Between the housing and cover of a servo motor's electronics, 42.4 mm wide and reaching from 21.2 mm under the shaft's axis to 37 over it, this part keeps dust out and lets two status lamps show at (13.1, 32.9) and (1.3, 32.9). From the housing's edge, the cover's rim lies 1.7 mm rearward; ahead of the edge, a window 36.6 mm wide, from y 21.8 to 31.3 and with notches for the plugs' latches up to 34.4, surrounds three 6.9 mm square headers at x 0 and ±12, y 26.3, which are pushed through from behind with the latch ramps, 1.4 mm high, on their upper sides. It must also close the cover's port notches, 15.8 and 10.4 mm wide at x 9.3 and -9.2, up to 5.3 mm, and the 0.9 mm gaps at the ends of two side tabs 18.8 mm wide, and stay low under an optocoupler at (12.75, 7.1) on the control board, which lies 3.7 mm behind the housing's edge and has a tongue 14.6 mm wide that reaches y 36.35 in the wider port notch; -40 to 70 °C, 12,000 a year.

One silicone moulding closes every gap, so there is a single seal to lay in. Silicone stays soft in the cold, and a translucent grade passes the lamps' light; recesses 0.8 mm deep thin it in front of them.

The flat frame is 2.15 mm thick and is squeezed by 21% to 1.7. A pad 1.5 mm high fills the window with 0.15 mm of grip a side, and its 12° flanks lead it in.

Each header passes a 15° funnel and is gripped only by a lip 1 mm long at the front, 6.6 mm wide for the 6.9 mm header. A full-depth grip would drag the pad out as the headers go in. The latch ramps still have to stretch the lip, so a fork backs the pad from the front meanwhile.

Tongues wedge into the two port notches, also with 0.15 mm a side, and small risers close the gaps beside the tabs. Under the optocoupler the web drops to 1 mm. The mould parts at the frame's front face.

The part in CadQuery (millimetres):

```python
"""Gasket."""

from math import radians, tan
import cadquery as cq

HALF = 21.2  # half the width of the castings at their parting lines
FLAT = 17.1  # where their sides turn into the cut corners
TOP = 37  # top of the electronics housing over the axis
CORE_DRAFT = 3
CAP_L = 7.8
SHEET, SHEETS = 0.5, 61  # the motor's stack of steel sheets, ahead of the housing
STACK_L = SHEET * SHEETS
HOUSING_L = 10.7
TAB_TOP = 14.4  # from the housing's front face
GASKET_GAP = 1.7
CONTROL_T = 1.6
Z_HOUSING = CAP_L + STACK_L
Z_GASKET = Z_HOUSING + HOUSING_L
Z_COVER = Z_GASKET + GASKET_GAP
Z_CONTROL = Z_HOUSING + TAB_TOP
WINDOW_HALF, WINDOW_LOW, WINDOW_HIGH, LATCH_HIGH = 18.3, 21.8, 31.3, 34.4
LATCH_NOTCHES = ((8.7, 14.9), (-15.2, 3.1))
TAB_HALF = 9.4
RIM = 2
TAB_IN = 15.2
POST_R = 2.6
TOP_POSTS = [(5, 18.2), (-5, 18.2)]  # they take the push of the three plugs
BOARD_SCREWS = [(15.9, 0), (-15.9, 0), *TOP_POSTS]
IO_AT = 9.3
IO_NOTCH = 15.8
IO_MOUTH = 36.1
USB_AT = -9.2
USB_NOTCH = 10.4
PORT_FROM = Z_CONTROL + CONTROL_T - Z_COVER
TAB_PLAY = 0.9
NOTCH_LEAD_IN = 0.4
PORTS = [(IO_AT, IO_NOTCH), (USB_AT, USB_NOTCH)]
USB_POCKET = 36.55
GASKET_T, PAD_H = 2.15, 1.5  # 21% squeeze; the pad stands in the housing's window
GASKET_GRIP = 0.15  # a side, in the window, round the headers and in the cover's notches
PAD_TAPER, HEADER_LIP, HEADER_FUNNEL = 12, 1, 15  # the pad leads into the window, and the headers into its lips
HEADER_W = 6.9
HEADER_PITCH = 12
HEADER_Y = 26.3
HEADERS = [HEADER_PITCH, 0, -HEADER_PITCH]
LAMP_WINDOWS = [(13.1, 32.9), (1.3, 32.9)]
BOARD_TOP = 35
IO_TONGUE_TOP = IO_MOUTH + 0.25
COUPLERS = [(9.55, 7.1), (12.75, 7.1)]  # the optocouplers of the two I/O points, on both sides of the control board
COUPLER_ROOM, COUPLER_WEB = (7, 5.6), 1  # the gasket's web is this low under the outer one

UP = (True, True, False)


def rounded(corners):
    """A sketch through corners (x, y, radius)."""
    points = [(x, y) for x, y, _ in corners]
    sketch = cq.Sketch().polygon([*points, points[0]])
    for x, y, radius in corners:
        if radius:
            sketch.reset().vertices(cq.selectors.NearestToPointSelector((x, y, 0))).fillet(radius)
    return sketch.reset()


def mirrored(corners):
    """The corners of the far side, from the bottom up, and those of the near side after them."""
    return corners + [(-x, y, r) for x, y, r in reversed(corners)]


def motor_corners(half, r):
    flat = FLAT - (HALF - half) * tan(radians(22.5))
    return mirrored([(flat, -half, r), (half, -flat, r), (half, flat, r), (flat, half, r)])


def tall_corners(inset=0.0):
    r = max(2 - inset, 1.4)
    return mirrored(motor_corners(HALF - inset, r)[:2] + [(HALF - inset, TOP - inset, r)])


def mirror_y(corners):
    return corners + [(x, -y, r) for x, y, r in reversed(corners)]


def posts(points, r):
    return cq.Workplane("XY").pushPoints(points).circle(r).extrude(GASKET_T)


def tabs(grow=0.0, out=0.0):
    """The side tabs with their board posts, as deep as the gasket."""
    inner = TAB_IN - grow
    corners = mirror_y([(HALF + out, TAB_HALF + grow, 0.5), (inner, TAB_HALF + grow, 2 + grow)])
    tab = (
        cq.Workplane("XY")
        .placeSketch(rounded(corners))
        .extrude(GASKET_T)
        .union(posts(BOARD_SCREWS[:1], POST_R + grow))
        .edges("|Z")
        .filter(lambda e: abs(e.Center().x - inner) < 1e-3 and abs(e.Center().y) < POST_R + grow)
        .fillet(1)
    )
    return tab.union(tab.mirror("YZ"))


def chamber(grow=0.0, post=0.0):
    """The encoder's chamber, between the tabs and under the top posts."""

    def sharp(edge):
        v = edge.Center()
        at_tab = abs(abs(v.y) - TAB_HALF - grow) < 1e-3 and abs(abs(v.x) - HALF + RIM) < 1e-3
        at_post = abs(v.y - HALF + RIM) < 1e-3 and abs(v.x) < 12
        return at_tab or at_post

    return (
        cq.Workplane("XY")
        .placeSketch(rounded(motor_corners(HALF - RIM, 1.5)))
        .extrude(GASKET_T)
        .cut(tabs(grow))
        .cut(posts(TOP_POSTS, POST_R + post))
        .edges("|Z")
        .filter(sharp)
        .fillet(0.8)
    )


def window_outline(inset=0.0):
    """The header window with the notches for the plugs' latches."""
    half, high, r = WINDOW_HALF - inset, WINDOW_HIGH - inset, 1.2 - inset
    corners = [(-half, WINDOW_LOW + inset, r), (half, WINDOW_LOW + inset, r), (half, high, r)]
    for x0, x1 in LATCH_NOTCHES:
        corners += [(x1 - inset, high, 0.6), (x1 - inset, LATCH_HIGH - inset, r), (x0 + inset, LATCH_HIGH - inset, r), (x0 + inset, high, 0.6)]
    return rounded(corners + [(-half, high, r)])


def gasket_front():
    """The pad that fills the header window, with a recess in front of each lamp; with the frame behind it, 2.85 of silicone is left there."""
    recesses = cq.Workplane("XY", origin=(0, 0, -PAD_H)).pushPoints(LAMP_WINDOWS).box(2, 1.6, 0.8, centered=UP)
    return (
        cq.Workplane("XY")
        .placeSketch(window_outline(-GASKET_GRIP))
        .extrude(-PAD_H, taper=PAD_TAPER)
        .cut(recesses)
    )


def header_opening():
    """A funnel from the rear, with a groove for the latch ramp; only the lip at the front grips the header."""
    lip = HEADER_LIP - PAD_H
    grip = HEADER_W - 2 * GASKET_GRIP
    mouth = grip + 2 * (GASKET_T - lip) * tan(radians(HEADER_FUNNEL))
    return (
        cq.Workplane("XY", origin=(0, 0, GASKET_T))
        .rect(mouth, mouth)
        .extrude(lip - GASKET_T, taper=HEADER_FUNNEL)
        .union(cq.Workplane("XY", origin=(0, 0, -PAD_H)).box(grip, grip, HEADER_LIP, centered=UP))
        .union(cq.Workplane("XY", origin=(0, HEADER_W / 2, lip + 0.2)).box(2, 3.2, GASKET_T + PAD_H, centered=UP))
    )


web, lip = 1.5, TOP - 0.1
gasket = (
    cq.Workplane("XY")
    .placeSketch(rounded(tall_corners(0.1)))
    .extrude(GASKET_T)
    .cut(chamber(web + 0.1, 0.1))
    .cut(tabs(0.1, 1))
    .cut(posts(TOP_POSTS, POST_R + 0.2))
    .cut(cq.Workplane("XY", origin=(*COUPLERS[-1], COUPLER_WEB)).box(*COUPLER_ROOM, GASKET_T, centered=UP))
    .union(gasket_front())
)
opening = header_opening()
for x in HEADERS:
    gasket = gasket.cut(opening.translate((x, HEADER_Y, 0)))

# Tongues that wedge into the cover's port notches up to the sockets
c = NOTCH_LEAD_IN
for (x, width), outside in zip(PORTS, (lip, USB_POCKET + 0.1)):
    half, top = width / 2 + GASKET_GRIP, GASKET_GAP + PORT_FROM
    side = [(half, GASKET_GAP), (half - (top - c - GASKET_GAP) * tan(radians(CORE_DRAFT)), top - c), (half - 0.2 - c, top)]
    tongue = (
        cq.Workplane("XZ", origin=(0, outside, 0))
        .polyline([(x + u, z) for u, z in side] + [(x - u, z) for u, z in reversed(side)])
        .close()
        .extrude(outside - BOARD_TOP - 0.1)
    )
    gasket = gasket.union(tongue)

# The seat of the control board's tongue
seat = cq.Workplane("XY", origin=(IO_AT, IO_TONGUE_TOP + 0.05 - 3, TAB_TOP - HOUSING_L)).box(
    IO_NOTCH + 1, 3, CONTROL_T + 1, centered=(True, False, False)
)
gasket = gasket.cut(seat)

# Risers that lean on each end of a tab and close the gap to the cover's notch; their tips slope away from it
inner, outer, top = TAB_HALF - 0.2, TAB_HALF + TAB_PLAY + 0.1, TAB_TOP - HOUSING_L + 0.5
section = [(inner, 0), (outer, 0), (outer - 0.1, top - 0.7), (outer - 0.7, top), (inner + 0.2, top), (inner, top - 0.3)]
for i, j in ((1, 1), (-1, 1), (-1, -1), (1, -1)):
    riser = (
        cq.Workplane("YZ", origin=(i * (HALF - 1.25), 0, 0))
        .polyline([(j * y, z) for y, z in section])
        .close()
        .extrude(0.65, both=True)
    )
    gasket = gasket.union(riser)

result = gasket
```
